A wall-hung outdoor solar combiner box, 280 wide and 340 mm long, needs its lower end and the adjoining latch side, 3,000 sets a year.

Datum: middle of the lower end's outside; x to the right, z from the outer face of the back.

- Joins a 1 mm back and the opposite two sides, watertight.
- M12 fittings (hole 12.5) at x −98, −70, −42, −14, 14 and 42, at z 24 and 70; one more at x 98, z 47.
- M16 fittings (hole 16.5) at x 70, z 24 and 70.
- Latch on two M4 studs halfway along the side, which adjoins at x 140; z 96 and 112, pulled toward the door with 250 N.
- Door flush with the sides: skirt edge at z 122, inner face at z 139. Its gasket, 6 thick and 10 wide, starts 8 mm in from the outside and needs 25 to 40% squeeze.
- A plate 241 mm wide must pass the opening.
- Rain; 90 N pull on any lead.

The piece has to carry fittings, seal against the door and stay light, so it is 1 mm DC01, laser cut, folded, welded and powder coated. End and side come from one blank, which replaces one welded corner by a bend.

The rim does the sealing. It folds inward at z 120.5, leaving 1.5 mm under the door's skirt, runs in 18 mm, rises, and turns back out as a 9 mm lip. The lip's top at z 135.2 leaves the gasket 3.8 mm, a squeeze of 37%. The space outside the lip is a rain channel. The opening between two such rims is 280 − 36 = 244 mm, so the plate passes.

The rim's ends are mitred to meet the neighbouring sides, and the lip's tips are rounded for the hand. Left open, the mitres and the 2 mm reliefs at the corners would let rain from the channel into the box. All of them, also those at the bent corner, are therefore TIG welded shut and ground flush before coating, which also keeps the lip level under the gasket. The program leaves these welds out, so it shows the gaps that they fill. The two 4.5 mm latch holes sit 0.15 mm nearer the back than their studs, so the gasket's pull finds hardly any play to take up.

The part in build123d (millimetres):

```python
"""Port walls. The origin is the middle of the back's outer face; the lower end's outside, the brief's datum, lies at y = -170."""

from build123d import *

WIDTH, LENGTH, DEPTH = 280, 340, 140
SHEET = 1
BEND_R = 1
OUTER_R = BEND_R + SHEET
SEAM = 0.1  # half the root gap of a corner weld
SKIRT, DOOR_GAP = 18, 1.5
LEDGE_Z = DEPTH - SKIRT - DOOR_GAP
LEDGE, LIP, LIP_R = 18, 9, 6  # rain channel and sealing lip
GASKET_H = 6
SQUEEZE = 2.2
LIP_Z = DEPTH - SHEET - GASKET_H + SQUEEZE
STRINGS, PORT_PITCH, FIRST_PORT_X = 6, 28, -98
PLUS_Z, MINUS_Z = 70, 24
*INPUT_X, OUTPUT_X, EARTH_X = [FIRST_PORT_X + k * PORT_PITCH for k in range(STRINGS + 2)]
PLUS_PORTS, MINUS_PORTS = ([(x, z) for x in INPUT_X] for z in (PLUS_Z, MINUS_Z))
EARTH_PORT = (EARTH_X, (PLUS_Z + MINUS_Z) / 2)
M12_PORTS = [*PLUS_PORTS, *MINUS_PORTS, EARTH_PORT]
M16_PORTS = [(OUTPUT_X, PLUS_Z), (OUTPUT_X, MINUS_Z)]
PORT_PLAY = 0.5  # gland holes to IEC 62444, bare and coated
M4_HOLE = 4.5
BEDDING = 0.15  # the latch holes lie off their studs by the coated play, so that the gasket's push finds none
LATCH_Z = 112
BASE_STUDS = [(0, 0), (0, -16)]
PORT_HOLES = [(x, z, d + PORT_PLAY) for d, ports in ((12, M12_PORTS), (16, M16_PORTS)) for x, z in ports]
LATCH_HOLES = [(x, LATCH_Z + y - BEDDING, M4_HOLE) for x, y in BASE_STUDS]
FRONT, RIGHT = Plane.XZ.offset(LENGTH / 2), Plane.YZ.offset(WIDTH / 2)


def folded(points, thickness=SHEET, radius=BEND_R):
    """The section of a bent sheet, from the corners of its middle line."""
    with BuildSketch() as section:
        with BuildLine():
            FilletPolyline(*points, radius=radius + thickness / 2)
        trace(line_width=thickness)
    return section.sketch


def punches(wall, holes):
    with BuildPart() as pins:
        with BuildSketch(wall):
            for along, z, d in holes:
                with Locations((along, z)):
                    Circle(d / 2)
        extrude(amount=-SHEET)
    return pins.part


def lip_tips(length):
    """What comes off the lip's ends, so that a hand meets no sharp corner."""
    with BuildSketch() as tips:
        with Locations((0, LEDGE - LIP + LIP_R)):
            Rectangle(length, LIP, align=(Align.CENTER, Align.MAX))
            SlotOverall(length - 2 * (LEDGE - LIP), 2 * LIP_R, mode=Mode.SUBTRACT)
    return tips.sketch


def rim(length):
    """Ledge, neck and lip of a wall along x whose outside is y = 0, mitred at both ends."""
    mid, end, knee = SHEET / 2, length / 2 - SEAM, LEDGE - OUTER_R
    with BuildPart() as channel:
        with BuildSketch(Plane.YZ):
            add(folded([(mid, LEDGE_Z - 2 * OUTER_R), (mid, LEDGE_Z - mid), (LEDGE - mid, LEDGE_Z - mid), (LEDGE - mid, LIP_Z - mid), (LEDGE - LIP, LIP_Z - mid)]))
        extrude(amount=end, both=True)
        with BuildSketch():
            Polygon((0, 0), (end - OUTER_R, 0), (end - OUTER_R, OUTER_R), (end - knee, knee), (end - LEDGE, knee), (end - LEDGE, LEDGE), (0, LEDGE), align=None)
            mirror(about=Plane.YZ)
        extrude(amount=DEPTH, mode=Mode.INTERSECT)  # mitres and reliefs are TIG welded shut and ground flush; the welds aren't drawn
        with BuildSketch(Plane.XY.offset(LIP_Z)):
            add(lip_tips(length))
        extrude(amount=-SHEET, mode=Mode.SUBTRACT)
    return channel.part


def wall_pair(*holes):
    """An end wall and a side wall, bent from one blank."""
    x, y = (WIDTH - SHEET) / 2, (LENGTH - SHEET) / 2
    with BuildPart() as walls:
        with BuildSketch(Plane.XY.offset(SHEET)):
            add(folded([(-WIDTH / 2, -y), (x, -y), (x, LENGTH / 2 - SHEET)]))
        extrude(amount=LEDGE_Z - OUTER_R - SHEET)
        with Locations((0, -LENGTH / 2)):
            add(rim(WIDTH))
        with Locations((WIDTH / 2, 0)):
            add(rim(LENGTH), rotation=(0, 0, 90))
        add(holes, mode=Mode.SUBTRACT)
    return walls.part


result = wall_pair(punches(FRONT, PORT_HOLES), punches(RIGHT, LATCH_HOLES))
```
